Body of an air gripper: it guides three jaws and holds their cylinder. Heights run from the jaw face.

- Jaws at 90°, 210° and 330°: T-bars with a 14.32 mm neck and a head 21.8 wide, from 6.03 to 15.97 high. They bear over at least 30 mm.
- Wedge: sweeps heights 1 to 19, arms 10 wide out to radius 22.64. Its 13.98 mm stem goes on to the piston.
- Piston: 52 mm bore, rim 8.5 long, stroke 12, landing on body and rear cover.
- Adapter behind a 5 mm cover: M6 bolts at radius 36 (30°, 150°, 270°); 5 mm pins at radius 35 (54°, 246°), reaching 5 mm into the body.
- Two M7 air fittings on the side; 4 mm round magnetic switches.
- Or an M8 × 1 inductive switch over each jaw, at radius 39; two M3 screws in the 90° arm's rim hold a bracket for the leads.
- Cover: six M3 screws at radius 35, 38° either side of the M6 bolts; 3 mm dowels at radius 35 (42°, 258°).
- On the jaw face, at 30°, 150° and 270°: M2.5 screws at radius 15.1 for a 1 mm centre plate, let in 0.5 mm; M5 screws at radius 23 for a pressure star.
- Loads: 8 bar; 1,550 N pull on each jaw.
- Light, as a robot carries it; 5 to 80 °C, chips. 500 a year.

The body must be light, yet hold sliding steel jaws and a sealed bore. I turn and mill it from 7075-T6, hard anodise it against wear, then hone the bore to 52 H7.

The T-slots are cut 14.4 mm at the neck and 10 mm high. The coat closes them by 0.03 mm, which leaves 0.03 mm of play in height and 0.05 mm across the neck. Arms 31 mm wide leave 4.4 mm walls beside the slots. Under the 1,550 N pull these see 775 × 4.2 / 97 + 6 = 40 MPa. Material between the arms is scalloped away.

The bore's floor is at 21.5 mm, above the wedge. Adding the 8.5 mm rim and 12 mm stroke puts the rear face at 42 mm. A boss on the floor holds the rod seal; its 14.3 mm bore never touches the stem.

Duct A rises inside the cover seal. Duct B runs outside it, down to a cross hole and up through the floor. Two C-slots take the switches, leaving 5 mm of wall to the bore.

The part in CadQuery (millimetres):

```python
"""Housing."""

import cadquery as cq
from math import acos, cos, degrees, radians, sin, tan

JAW_ANGLES = (90, 210, 330)
FLAT_ANGLES = (30, 150, 270)
EDGE = 0.3  # broken edges and small lead-ins
ANODISE = 0.03  # the housing's hard coat, 25 to 40 um; half of it grows outward, so a bore or slot closes by this much
GUIDE_D = 96
FLAT_R = 40.3
ARM_W, ARM_H = 31, 15.4
FLANGE_TOP = 25.8
CYLINDER_D, HOUSING_H = 80, 42
BOSS_W, BOSS_R = 16, 31.4
BOSS_CORNER, BOSS_ROOT = 1.6, 2.7
NOTCH_D, NOTCH_R = 14.5, 39  # room for an inductive switch over each jaw
PROBE_THREAD = 8
BRACKET_ANGLES, BRACKET_Z = (78, 102), 20.2  # two threads in the rim of the far arm, for a bracket that holds the switches' leads
BRACKET_THREAD, BRACKET_THREAD_DEPTH = 3, 6
STAR_R, STAR_D, STAR_DEPTH = 23, 8, 4  # seats for a pressure star
STAR_THREAD, STAR_THREAD_DEPTH = 5, 12
SWITCH_ANGLES = (290, 10)
SWITCH_R, SWITCH_D, SWITCH_END = 33.1, 4.2, 17.8
THROAT_W, THROAT_R = 2.8, 35.4
MOUTH_D, MOUTH_R = 9.6, 39.3
NECK_W, LIP_H = 14.4, 6
SLOT_W, SLOT_TOP = 22.2, 16
RELIEF_W, RELIEF_TOP = 10, 16.7
BORE_D, BORE_FLOOR = 52, 21.5
BORE_CUT = BORE_D + ANODISE  # 52 H7 once it is anodised and honed
BORE_LEAD, BORE_LEAD_ANGLE = 1.5, 20  # ISO 3601-2, unbroken all round
ROD_D = 14
POCKET_D, POCKET_W, POCKET_R, POCKET_TOP = 21.4, 11.5, 22, 19.5  # room for the wedge
GLAND_D, GLAND_TOP, GLAND_BORE, GLAND_LEAD = 21, 24, ROD_D + 0.3, 0.5  # the boss on the floor that holds the rod seal
ROD_GROOVE_D = 17
ROD_GROOVE_W = 2.3
ROD_SEAL_Z = (POCKET_TOP + GLAND_LEAD + GLAND_TOP) / 2
PORT_FLAT, PORT_SPREAD = 150, 15
PORT_A, PORT_B = PORT_FLAT - PORT_SPREAD, PORT_FLAT + PORT_SPREAD
PORT_Z = 34
PORT_THREAD = 7
PORT_THREAD_DEPTH = 5.8
PORT_DEPTH = 9.5
SPOT_D, SPOT_R = 12, 39.3
DUCT_D, DUCT_A_R, DUCT_B_R = 2.5, 29.6, 32.8  # duct A rises inside the cover seal, duct B outside it
DUCTS = ((DUCT_A_R, PORT_A), (DUCT_B_R, PORT_B))
CROSS_Z = 18.7
CROSS_PLUG = 3
CROSS_THREAD_DEPTH = 4.5
CROSS_Y = DUCT_B_R * sin(radians(PORT_SPREAD))
FEED_X = 19  # where the cross hole rises into the bore
COVER_GROOVE_W = 2.1
COVER_GROOVE_DEPTH = 1.15
COVER_SEAL_R, BULGE_R, BULGE_AT = 28.4, 5, 28  # the groove's middle line, and its bulge round duct A
DUCT_SEAL_ID, DUCT_SEAL_CORD, DUCT_SEAT_DEPTH = 3, 1, 0.8
DUCT_SEAT_D = DUCT_SEAL_ID + 2 * DUCT_SEAL_CORD
MOUNT_R = 36
MOUNT_THREAD = 6
MOUNT_THREAD_DEPTH = 12
COVER_HOLES_R = 35
LOCATOR_ANGLES, LOCATOR_D, LOCATOR_DEPTH = (54, 246), 5, 7  # H7 in the housing, for the adapter's ISO 2338 pins
DOWEL_ANGLES = (42, 258)
DOWEL_D = 3
DOWEL_L = 8
DOWEL_FIT = 0.02
COVER_SCREW_ANGLES = [flat + side * 38 for flat in FLAT_ANGLES for side in (-1, 1)]
COVER_SCREW = 3
COVER_THREAD_DEPTH = 8.5
PLATE_SEAT = 0.5
PLATE_ROOM = 0.3
PLATE_R, LOBE_W = 14.4, 14.2
PLATE_SCREW_R = 15.1
PLATE_SCREW = 2.5
PLATE_THREAD_DEPTH = 6.3
PLATE_SINK_D = 4
CORE = {2.5: 2.05, 3: 2.5, 5: 4.2, 6: 5, 7: 6, 8: 7}  # tapping drills
RUN_OUT = {2.5: 0.8, 3: 1, 5: 1.3}  # drilled past the thread
POINT = 140  # carbide drills


def polar(radius, angle, across=0):
    """The point at that radius and angle, moved across to the left."""
    c, s = cos(radians(angle)), sin(radians(angle))
    return radius * c - across * s, radius * s + across * c


def ring_of(radius, angles):
    return [polar(radius, angle) for angle in angles]


def turned(angles, z=0):
    """Frames at height z whose x points out at each angle."""
    return [cq.Location((0, 0, z), (0, 0, 1), angle) for angle in angles]


def facing(radius, angle, z, across=0):
    """A plane on the side of the body, its normal pointing out."""
    return cq.Plane(origin=(*polar(radius, angle, across), z), xDir=(0, 0, 1), normal=(*polar(1, angle), 0))


def from_above(points, z):
    return [cq.Location((x, y, z)) for x, y in points]


def from_below(points, z):
    return [cq.Location((x, y, z), (1, 0, 0), 180) for x, y in points]


def placed(tool, locations):
    """A copy of the tool at each location."""
    return cq.Workplane().newObject([tool.val().moved(location) for location in locations])


def both_sides(half):
    """Corners (x, y) or (x, y, radius) with y < 0, followed by their mirror images."""
    return [*half, *[(x, -y, *radius) for x, y, *radius in reversed(half)]]


def prism(corners, height):
    """A prism through corners (x, y), rounded where they have a radius."""
    body = cq.Workplane().polyline([corner[:2] for corner in corners]).close().extrude(height)
    for x, y, *radius in corners:
        if radius:
            body = body.edges(cq.selectors.NearestToPointSelector((x, y, height / 2))).fillet(radius[0])
    return body


def drilled(d, depth, thread=0, thread_depth=0, mouth=0, pointed=True):
    """The room of a hole that runs down from z = 0, with its thread, countersunk mouth and drill point."""
    top = thread or d
    side = [(mouth / 2, 0), (top / 2, (top - mouth) / 2)] if mouth else [(top / 2, 0)]
    if thread:
        side += [(thread / 2, -thread_depth), (d / 2, -thread_depth)]
    tip = d / 2 / tan(radians(POINT / 2)) if pointed else 0
    return (
        cq.Workplane("XZ")
        .polyline([(0, 0), (0, -depth - tip), (d / 2, -depth), *reversed(side)])
        .close()
        .revolve(360, (0, 0, 0), (0, 1, 0))
    )


def tapped(thread, depth, mouth=0):
    return drilled(CORE[thread], depth + RUN_OUT[thread], thread, depth, mouth)


def arm_side(y):
    """In a scallop: how far out the side of the guide arm lies, y from the middle."""
    return (ARM_W / 2 + abs(y) * cos(radians(60))) / sin(radians(60))


SCALLOP = both_sides([(GUIDE_D, -GUIDE_D / 2), (arm_side(GUIDE_D / 2), -GUIDE_D / 2),
                      (arm_side(BOSS_W / 2), -BOSS_W / 2, BOSS_ROOT), (BOSS_R, -BOSS_W / 2, BOSS_CORNER)])


def cylinder_section():
    """The cylinder section: round, with three notches and two switch slots."""
    height = HOUSING_H - FLANGE_TOP
    return (
        cq.Workplane(origin=(0, 0, FLANGE_TOP))
        .circle(CYLINDER_D / 2)
        .extrude(height)
        .pushPoints(ring_of(NOTCH_R, JAW_ANGLES))
        .circle(NOTCH_D / 2)
        .cutBlind(height)
        .pushPoints(ring_of(MOUTH_R, SWITCH_ANGLES))
        .circle(MOUTH_D / 2)
        .cutBlind(height)
        .pushPoints(ring_of(SWITCH_R, SWITCH_ANGLES))
        .circle(SWITCH_D / 2)
        .cutBlind(height)
    )


def cover_seal_outline(out=0):
    """What the cover seal's middle line encloses, or a line so far outside it: the bore, and a bulge round duct A."""
    turn = degrees(acos((COVER_SEAL_R - BULGE_R) / BULGE_AT))
    ring = ring_of(COVER_SEAL_R + out, (PORT_A + turn, PORT_A + 180, PORT_A - turn))
    x, y = polar(BULGE_AT, PORT_A)
    bulge = [(x + dx, y + dy) for dx, dy in ring_of(BULGE_R + out, (PORT_A - turn, PORT_A, PORT_A + turn))]
    return (
        cq.Workplane(origin=(0, 0, HOUSING_H))
        .moveTo(*ring[0])
        .threePointArc(ring[1], ring[2])
        .lineTo(*bulge[0])
        .threePointArc(bulge[1], bulge[2])
        .close()
    )


def plate_outline(room=0):
    """The centre plate: straight across each jaw, with a round lobe on each boss."""
    half = LOBE_W / 2 + room
    root = (PLATE_R + room - half * sin(radians(60))) / cos(radians(60))
    sketch = cq.Workplane().moveTo(*polar(root, FLAT_ANGLES[-1], half))
    for angle in FLAT_ANGLES:
        sketch = (
            sketch.lineTo(*polar(root, angle, -half))
            .lineTo(*polar(STAR_R, angle, -half))
            .threePointArc(polar(STAR_R + half, angle), polar(STAR_R, angle, half))
            .lineTo(*polar(root, angle, half))
        )
    return sketch.close()


# Guide section with its flats and scallops, and the cylinder section on it
housing = cq.Workplane().circle(GUIDE_D / 2).extrude(FLANGE_TOP)
flat = cq.Workplane().box(GUIDE_D, GUIDE_D, FLANGE_TOP, centered=(False, True, False)).translate((FLAT_R, 0, 0))
housing = housing.cut(placed(flat, turned(FLAT_ANGLES)))
housing = housing.cut(placed(prism(SCALLOP, ARM_H), turned(FLAT_ANGLES)))
housing = housing.union(cylinder_section())

# Switch slots run on into the flange
throat = (
    cq.Workplane(origin=(GUIDE_D / 2, 0, 0))
    .slot2D(2 * (GUIDE_D / 2 - THROAT_R) + THROAT_W, THROAT_W)
    .extrude(HOUSING_H)
)
switch_slot = cq.Workplane(origin=(SWITCH_R, 0, 0)).circle(SWITCH_D / 2).extrude(HOUSING_H).union(throat)
housing = housing.cut(placed(switch_slot, turned(SWITCH_ANGLES, SWITCH_END)))

# T-slots
for width, low, high in ((NECK_W, 0, LIP_H), (SLOT_W, LIP_H, SLOT_TOP), (RELIEF_W, SLOT_TOP, RELIEF_TOP)):
    slot = cq.Workplane().box(GUIDE_D, width, high - low, centered=(False, True, False))
    for location in turned(JAW_ANGLES, low):
        housing = housing.cut(placed(slot, [location]))
for angle in JAW_ANGLES:  # the lips' edges are broken, clear of the roots of the jaw's shoulders
    housing = housing.cut(
        cq.Workplane(facing(0, angle, LIP_H))
        .pushPoints([(0, -NECK_W / 2), (0, NECK_W / 2)])
        .polygon(4, 2 * EDGE)
        .extrude(GUIDE_D / 2)
    )

# Wedge pocket, and the seat of the centre plate
pocket = cq.Workplane().circle(POCKET_D / 2).extrude(POCKET_TOP)
wedge_slot = cq.Workplane(origin=(POCKET_R / 2, 0, 0)).slot2D(POCKET_R + POCKET_W, POCKET_W).extrude(POCKET_TOP)
for location in turned(JAW_ANGLES):
    pocket = pocket.union(placed(wedge_slot, [location]))
housing = housing.cut(pocket)
housing = housing.cut(plate_outline(PLATE_ROOM).extrude(PLATE_SEAT))

# Cylinder bore, and the gland with its groove for the rod seal
bore, rod, groove = BORE_CUT / 2, GLAND_BORE / 2, ROD_GROOVE_D / 2
low, high = ROD_SEAL_Z - ROD_GROOVE_W / 2, ROD_SEAL_Z + ROD_GROOVE_W / 2
housing = housing.cut(
    cq.Workplane("XZ")
    .polyline([(0, POCKET_TOP), (rod + GLAND_LEAD, POCKET_TOP), (rod, POCKET_TOP + GLAND_LEAD), (rod, low), (groove, low), (groove, high),
               (rod, high), (rod, GLAND_TOP), (GLAND_D / 2, GLAND_TOP), (GLAND_D / 2, BORE_FLOOR), (bore, BORE_FLOOR),
               (bore, HOUSING_H - BORE_LEAD), (bore + BORE_LEAD * tan(radians(BORE_LEAD_ANGLE)), HOUSING_H), (0, HOUSING_H)])
    .close()
    .revolve(360, (0, 0, 0), (0, 1, 0))
)

# Seats of the cover seal and the duct seal
housing = housing.cut(
    cover_seal_outline(COVER_GROOVE_W / 2)
    .extrude(-COVER_GROOVE_DEPTH)
    .cut(cover_seal_outline(-COVER_GROOVE_W / 2).extrude(-COVER_GROOVE_DEPTH))
)
housing = housing.cut(
    drilled(DUCT_SEAT_D, DUCT_SEAT_DEPTH, pointed=False).translate((*polar(DUCT_B_R, PORT_B), HOUSING_H))
)

# Side ports and their ducts
port = drilled(CORE[PORT_THREAD], PORT_DEPTH, PORT_THREAD, PORT_THREAD_DEPTH, pointed=False)
for angle in (PORT_A, PORT_B):
    spot = facing(SPOT_R, angle, PORT_Z)
    housing = housing.cut(cq.Workplane(spot).circle(SPOT_D / 2).extrude(CYLINDER_D / 2 - SPOT_R + 1))
    housing = housing.cut(placed(port, [cq.Location(spot)]))
for duct, end in zip(DUCTS, (PORT_Z, CROSS_Z - DUCT_D / 2)):
    housing = housing.cut(drilled(DUCT_D, HOUSING_H - end).translate((*polar(*duct), HOUSING_H)))
cross = drilled(DUCT_D, FLAT_R - FEED_X, CROSS_PLUG, CROSS_THREAD_DEPTH)
housing = housing.cut(placed(cross, [cq.Location(facing(FLAT_R, PORT_FLAT, CROSS_Z, CROSS_Y))]))
housing = housing.cut(
    drilled(DUCT_D, BORE_FLOOR - CROSS_Z + DUCT_D / 2).translate((*polar(FEED_X, PORT_FLAT, CROSS_Y), BORE_FLOOR))
)

# Holes from the rear
for hole, radius, angles in (
    (drilled(CORE[MOUNT_THREAD], HOUSING_H, MOUNT_THREAD, MOUNT_THREAD_DEPTH), MOUNT_R, FLAT_ANGLES),
    (tapped(COVER_SCREW, COVER_THREAD_DEPTH), COVER_HOLES_R, COVER_SCREW_ANGLES),
    (drilled(DOWEL_D - DOWEL_FIT, DOWEL_L / 2 + 1, mouth=DOWEL_D + 2 * EDGE), COVER_HOLES_R, DOWEL_ANGLES),
    (drilled(LOCATOR_D, LOCATOR_DEPTH, mouth=LOCATOR_D + 2 * EDGE), COVER_HOLES_R, LOCATOR_ANGLES),
):
    housing = housing.cut(placed(hole, from_above(ring_of(radius, angles), HOUSING_H)))

# Threads for the inductive switches and the bracket
housing = housing.cut(
    cq.Workplane(origin=(0, 0, RELIEF_TOP))
    .pushPoints(ring_of(NOTCH_R, JAW_ANGLES))
    .circle(PROBE_THREAD / 2)
    .extrude(FLANGE_TOP - RELIEF_TOP)
)
housing = housing.cut(
    placed(tapped(BRACKET_THREAD, BRACKET_THREAD_DEPTH),
           [cq.Location(facing(GUIDE_D / 2, angle, BRACKET_Z)) for angle in BRACKET_ANGLES])
)

# Holes from the jaw face
plate_screw = tapped(PLATE_SCREW, PLATE_THREAD_DEPTH - PLATE_SEAT, PLATE_SINK_D)
housing = housing.cut(placed(plate_screw, from_below(ring_of(PLATE_SCREW_R, FLAT_ANGLES), PLATE_SEAT)))
star_seats = from_below(ring_of(STAR_R, FLAT_ANGLES), 0)
housing = housing.cut(placed(drilled(STAR_D, STAR_DEPTH, pointed=False), star_seats))
housing = housing.cut(placed(tapped(STAR_THREAD, STAR_THREAD_DEPTH), star_seats))

result = housing
```
